A small carriage runs at 0.4 m/s along a 20 x 20 mm aluminium V-slot profile under a drone, and needs wheels that guide it sideways and vertically in dry cane dust. Each wheel's axis is 20 mm from the profile's middle; the groove there is 9.16 mm wide at the surface, narrows at 45° to 6.25 mm at a depth of 1.45 mm, and gets no narrower for the next 2 mm. A wheel turns on two sealed 5 x 16 x 5 mm ball bearings on an M5 bolt, with an 8 mm shim of 1 mm between their inner rings, and bears less than 10 N along its axis when the carriage's lever works; 100 wheels a year.

At 10 N the material is chosen for running, not for strength. Acetal slides dry on aluminium and turns cleanly from bar.

The wheel is 24 mm across, so its rim dips 2 mm into the groove. Flanks at 45° match the groove's and carry the load both ways. The rim between them is 5.1 mm wide, less than the 6.25 mm neck, so it never touches bottom or sides.

The 10 mm width holds the two bearings with their outer faces 0.5 mm proud at each side. A rib 1 mm thick stands between the outer rings, matching the shim between the inner ones. Its 14 mm bore clears the shim. The seats are 15.92 mm, a press fit of 0.08 mm in soft plastic. One seat and both flanks are turned in the same chucking. The other seat lies behind the rib, so the wheel is turned round for it and held by its 24 mm rim in soft jaws bored in place; that keeps both seats true to the flanks.

The model, in build123d:

```python
"""Roller."""

from build123d import *

RAIL_W = 20
ROLLER_X = 20
ROLLER_D = 24
ROLLER_W = 10
ROLLER_RIB = 1


def revolved(points):
    """A round piece from its (radius, z) section."""
    with BuildPart() as piece:
        with BuildSketch(Plane.XZ):
            Polygon(*points, align=None)
        revolve(axis=Axis.Z)
    return piece.part


RAIL_SLOT = [(4.58, 10), (3.125, 8.55), (3.125, 8.2), (5.5, 8.2), (5.5, 6.56), (2.84, 3.9)]  # half of a 20 x 20 V-slot profile's groove
ROLLER_CROWN = RAIL_SLOT[0][0] - (ROLLER_D / 2 - ROLLER_X + RAIL_W / 2) - 0.02  # half the width between its 45 degree flanks
ROLLER_SEAT, ROLLER_BORE = 15.92, 14  # the bearings are pressed in, and the bolt holds the rib between them

r, w, seat = ROLLER_D / 2, ROLLER_W / 2, ROLLER_SEAT / 2
side = r - w + ROLLER_CROWN
half = [(r, ROLLER_CROWN), (side, w), (seat + 0.4, w), (seat, w - 0.4), (seat, ROLLER_RIB / 2), (ROLLER_BORE / 2, ROLLER_RIB / 2)]

result = revolved([*half, *[(x, -z) for x, z in reversed(half)]])
```
